A pool cleaner's brush is driven from its track wheel through one gear in between, and this is that gear; 40,000 are needed a year. The wheel has a ring of 60 teeth, module 1.5, 20° pressure angle, from x 147.5 to 155.5 mm off the cleaner's middle, where its web begins. The brush has a pinion of 15 teeth, from x 146.7 to 154.7. The gear's axis is 56.25 mm from the wheel's and 22.5 mm from the pinion's. It turns on a plastic pin of the chassis, 10 mm across at its shoulder at x 139.7 and 9.8 mm at its end at x 150.6. A screw holds a 12 x 1 mm washer on that end. The gear passes 0.2 N m at 104 rpm, in pool water with sand, without grease.

The centre distances leave one answer for the teeth: 56.25 mm to a 60-tooth ring and 22.5 mm to a 15-tooth pinion both call for 15 teeth of module 1.5. Acetal runs wet without grease and can be moulded to finished teeth. I thin them for 0.3 mm of backlash, which lets fine sand pass. Filter sand, at about 0.4 to 0.8 mm, is too coarse: its grains are caught between the teeth, dent and wear them, and can stall the brush. More backlash wouldn't keep them off the driving flanks, so the gears have to run under load in such sand before the mould is cut.

The face is 8 mm wide, from x 146.7, and stands 0.8 mm clear of the wheel's web, of which the end play of gear and wheel can take 0.5 mm. Tooth force is 0.2 / 0.01125 = 18 N at each mesh, so the pin carries less than 40 N.

A 15 mm hub extends the bore inward to 10.3 mm in all, which keeps the mean bearing pressure below 0.4 MPa. It doesn't keep the gear from tilting: the recess ends the bore at x 150.3, and the teeth push at about x 151. The gear can lean by its play, 0.27 / 10.3 or 1.5°, which is 0.2 mm over the face and within the backlash. The washer stops a leaning gear 6 mm from its axis, so the tips, at 12.7 mm, come (12.7 - 6) x 0.27 / 10.3 = 0.18 mm nearer the web than by end play alone. That leaves about 0.1 mm, if the wheel itself runs true. The pressure at the bore's outer end is then several times the mean, and bore and pin wear there first. The bore tapers with the pin at about 0.27 mm of play. A recess, 13.2 mm across, sinks washer and screw head into the outer face. End play is 0.6 mm.

CAD program (CadQuery, mm):

```python
"""Idler gear. Its axis is z, and z is the distance from the cleaner's middle, the brief's x."""

import math
import cadquery as cq

DRAFT, LEAST_DRAFT = 1, 0.55  # degrees, on the hub and on the bore
GAP = 0.3  # under the washer
MODULE = 1.5
PINION_TEETH = 15
BACKLASH = 0.3
FACE = 8
GEAR_X = 146.7
IDLER_X, IDLER_PIN_D = (140, 150.6), 10


def tan(degrees):
    return math.tan(math.radians(degrees))


def polar(radius, degrees):
    return radius * math.cos(math.radians(degrees)), radius * math.sin(math.radians(degrees))


def turned(*outline):
    """A (radius, height) outline, revolved about z."""
    return cq.Workplane("XZ").polyline(outline).close().revolve(360, (0, 0, 0), (0, 1, 0))


def post(d, height, draft=0.0, start=0.0):
    """A round boss or hole of diameter d at start, that narrows toward height."""
    return turned((0, start), (d / 2, start), (d / 2 - abs(height - start) * tan(draft), height), (0, height))


def toothed(teeth, z0, z1):
    """Involute teeth, 20 degrees, the first of them toward +x."""
    pitch = MODULE * teeth / 2
    base, root, tip = pitch * math.cos(math.radians(20)), pitch - 1.25 * MODULE, pitch + 0.95 * MODULE
    involute = lambda r: math.tan(math.acos(min(base / r, 1))) - math.acos(min(base / r, 1))
    half = lambda r: math.degrees((math.pi * MODULE - BACKLASH) / 4 / pitch + involute(pitch) - involute(r))
    middle = (base + tip) / 2
    outline = cq.Workplane("XY", origin=(0, 0, z0)).moveTo(*polar(root, -half(base)))
    for k in range(teeth):
        angle = 360 * k / teeth
        if k > 0:
            outline = outline.lineTo(*polar(root, angle - half(base)))
        outline = (
            outline.lineTo(*polar(base, angle - half(base)))
            .threePointArc(polar(middle, angle - half(middle)), polar(tip, angle - half(tip)))
            .lineTo(*polar(tip, angle + half(tip)))
            .threePointArc(polar(middle, angle + half(middle)), polar(base, angle + half(base)))
            .lineTo(*polar(root, angle + half(base)))
        )
    return outline.close().extrude(z1 - z0)


result = (
    toothed(PINION_TEETH, GEAR_X, GEAR_X + FACE)
    .union(post(IDLER_PIN_D + 5, IDLER_X[0], DRAFT, start=GEAR_X))
    .cut(post(IDLER_PIN_D + 0.28, IDLER_X[1], LEAST_DRAFT, start=IDLER_X[0] - 1))
    .cut(post(13.2, GEAR_X + FACE + 1, -2, start=IDLER_X[1] - GAP))
)
```
